- Four of these carry a cold liquid tank above a steel shelf: 4,000 a year.
- Datum: the shelf's top face. The tank's underside, 1.2 mm stainless 304, is 25.3 mm above it. The posts stand at x ±39 and y ±55 mm from the tank's centre.
- Each is fixed to the tank for good. The tank's floor must not be pierced.
- From below, an M5 × 10 screw comes up through the shelf, which is 1.5 mm thick.
- Two 10 mm foam sheets lie under the tank, with holes for the posts.
- The full tank weighs 8.3 kg, about 20 N on each post. Allow 100 N for a knock while the machine is carried.
- Tank at -20 °C, shelf up to 35 °C, condensation. Little heat may creep in.

The post must weld to a thin stainless floor, take a screw and conduct little heat. Stainless 304 suits all three: it matches the tank and conducts about a third as well as plain steel.

It is turned from 12 mm bar, 25.3 mm long. The M5 thread is 11 mm deep, and the screw enters 8.5 mm. The hole is blind and leaves 10 mm solid at the top, so the post welds on by its rim and the floor stays whole.

The diameter leaves 3.5 mm of wall round the thread. A 100 N knock from the side gives at most 100 N × 25.3 mm / 125 mm³ = 20 MPa at the chamfered foot, so strength doesn't set the size. Heat argues against more metal: 15 W/mK × 113 mm² / 25.3 mm × 55 K is already up to 3.7 W per post.

A 0.5 mm chamfer at the foot removes the burr, so the post stands flat on the shelf.

The model, in build123d:

```python
"""Tank post."""

from build123d import *

PANEL_T = 1.21
TAPPED = 11
SHELF_Z = 260
TANK_DEPTH = 240
TANK_TOP = 526.5
TANK_FLOOR = TANK_TOP - TANK_DEPTH
TANK_UNDER = TANK_FLOOR - PANEL_T
TANK_POST_D = 12
X, Y, Z = Vector(1, 0, 0), Vector(0, 1, 0), Vector(0, 0, 1)


def rounded(plane, corners):
    """A polygon whose corners are (u, v) or (u, v, radius)."""
    with BuildSketch(plane) as outline:
        Polygon(*[c[:2] for c in corners], align=None)
        for u, v, radius in (c for c in corners if len(c) == 3):
            fillet(outline.vertices().sort_by_distance((u, v, 0))[0], radius)
    return outline.sketch


def lathe(profile, at=(0, 0), mode=Mode.ADD):
    """Revolves (r, z) or (r, z, radius) corners about an upright axis."""
    revolve(rounded(Plane((*at, 0), x_dir=X, z_dir=-Y), profile), Axis((*at, 0), Z), mode=mode)


with BuildPart() as part:  # tapped M5
    r = TANK_POST_D / 2
    lathe([(2.5, 0), (r - 0.5, 0), (r, 0.5), (r, TANK_UNDER - SHELF_Z), (0, TANK_UNDER - SHELF_Z),
           (0, TAPPED + 4.25), (2.1, TAPPED + 3), (2.1, TAPPED), (2.5, TAPPED)])

result = part.part
```
